A small air cylinder pushes a table through a plate that hangs in front of its rod. Design the collar behind that plate. It pushes the plate forward and takes 37 N when the returning load stops.

The datum is the plate's rear face. The plate is 2.5 mm thick there, with a 5 mm hole on the rod axis. It must stay free to move 0.1 mm along the rod and 0.25 mm sideways, so that the rod never loads the table's guide. From the front comes a nut with a 4.5 mm sleeve that reaches 1.3 mm into the hole. It tightens against your part, not against the plate.

The rod has an M2.5 thread, and behind it a cone, at 30° to the axis, up to its 2.96 mm shank. The cone is the only positive stop along the rod. The cylinder's body comes within 2.6 mm of the plate as the load stops. Indoor use, damp air possible; 1,500 a year.

The nut has to clamp on something other than the plate, so the collar gets its own sleeve, 4.5 mm across and 1.3 mm long. The two sleeves meet inside the hole and add up to 2.6 mm against 2.5 mm of plate, which leaves the 0.1 mm of float.

It is turned and tapped from 6 mm hexagon bar in stainless 303, so the flange has its spanner flats already. The flats reach 0.5 mm past the edge of the hole, and still 0.25 mm when the plate sits fully to one side. The contact area is about 11.5 mm², so 37 N gives 3 MPa. The flange is 2 mm thick, which leaves 0.5 mm to the cylinder even then.

The rear mouth is countersunk at the rod's own angle, from 3 mm down to the thread. It centres on the cone and stops at a repeatable place.

The part in build123d (millimetres):

```python
"""Rod collar 6. Its countersink seats on the rod's cone, which fixes the table's place along the rod.

z = 0 is the flange's rear face, and +z points to the rear. The flange meets the plate's rear face, the brief's datum, at z = -2.
"""

import math
from build123d import *

BORES = (6, 10, 16)


def by_bore(*values):
    """One value for each of the 6, 10 and 16 mm slides."""
    return dict(zip(BORES, values))


BREAK = 0.3  # chamfer on edges, and lead-in on mouths and spigots
FINE_BREAK = 0.15  # on edges beside a narrow bearing face
LEAD_ANGLE = 30  # of the rod's cone and of the countersink, to the axis
LEG_T = by_bore(5.5, 7.5, 10)
RECESS_DEPTH = by_bore(3, 3.5, 4.5)
ROD_M = by_bore(2.5, 3, 5)  # a step under the shank, which leaves the collar a shoulder
COLLAR_AF = by_bore(6, 8, 11)
COLLAR_T = by_bore(2, 2.5, 3)
SLEEVE_D = by_bore(4.5, 5.5, 7)
FLOAT_ALONG = 0.1
ROD_D = by_bore(3, 4, 6)


def lead(step):
    """Length of the lead-in over that step in diameter."""
    return step / 2 / math.tan(math.radians(LEAD_ANGLE))


SLEEVE_L = {b: (LEG_T[b] - RECESS_DEPTH[b] + FLOAT_ALONG) / 2 for b in BORES}


def half_section(outline):
    """Half section of a round shape from its outline of (diameter, z), closed along the axis."""
    points = [(d / 2, z) for d, z in outline]
    first = [(0, points[0][1])] if points[0][0] else []
    last = [(0, points[-1][1])] if points[-1][0] else []
    with BuildSketch(Plane.XZ) as half:
        Polygon(*first, *points, *last, align=None)
    return half.sketch


def hole(outline):
    """The room of a round hole that is sunk from z = 0."""
    with BuildPart() as room:
        revolve(half_section(outline), Axis.Z)
    return room.part


def across_corners(flats):
    return flats / math.cos(math.radians(30))


def nut_outline(b, flats, thick):
    """Turned outline of a sleeved nut from its outer face: 30 degree chamfer, flange, sleeve."""
    face, corners, end = flats - 2 * FINE_BREAK, across_corners(flats), -thick - SLEEVE_L[b]
    drop = (corners - face) / 2 * math.tan(math.radians(30))
    return [(face, 0), (corners, -drop), (corners, -thick), (SLEEVE_D[b], -thick), (SLEEVE_D[b], end + BREAK), (SLEEVE_D[b] - 2 * BREAK, end)]


b = 6
b = b
flats = COLLAR_AF[b]
thick = COLLAR_T[b]
mouth = [(ROD_D[b], 0), (ROD_M[b], -lead(ROD_D[b] - ROD_M[b]))]

length, m, c = thick + SLEEVE_L[b], ROD_M[b], FINE_BREAK
with BuildPart() as nut:
    with BuildSketch():
        RegularPolygon(flats / 2, 6, major_radius=False)
    extrude(amount=-length)
    revolve(half_section(nut_outline(b, flats, thick)), Axis.Z, mode=Mode.INTERSECT)
    add(hole([*mouth, (m, c - length), (m + 2 * c, -length)]), mode=Mode.SUBTRACT)

result = nut.part
```
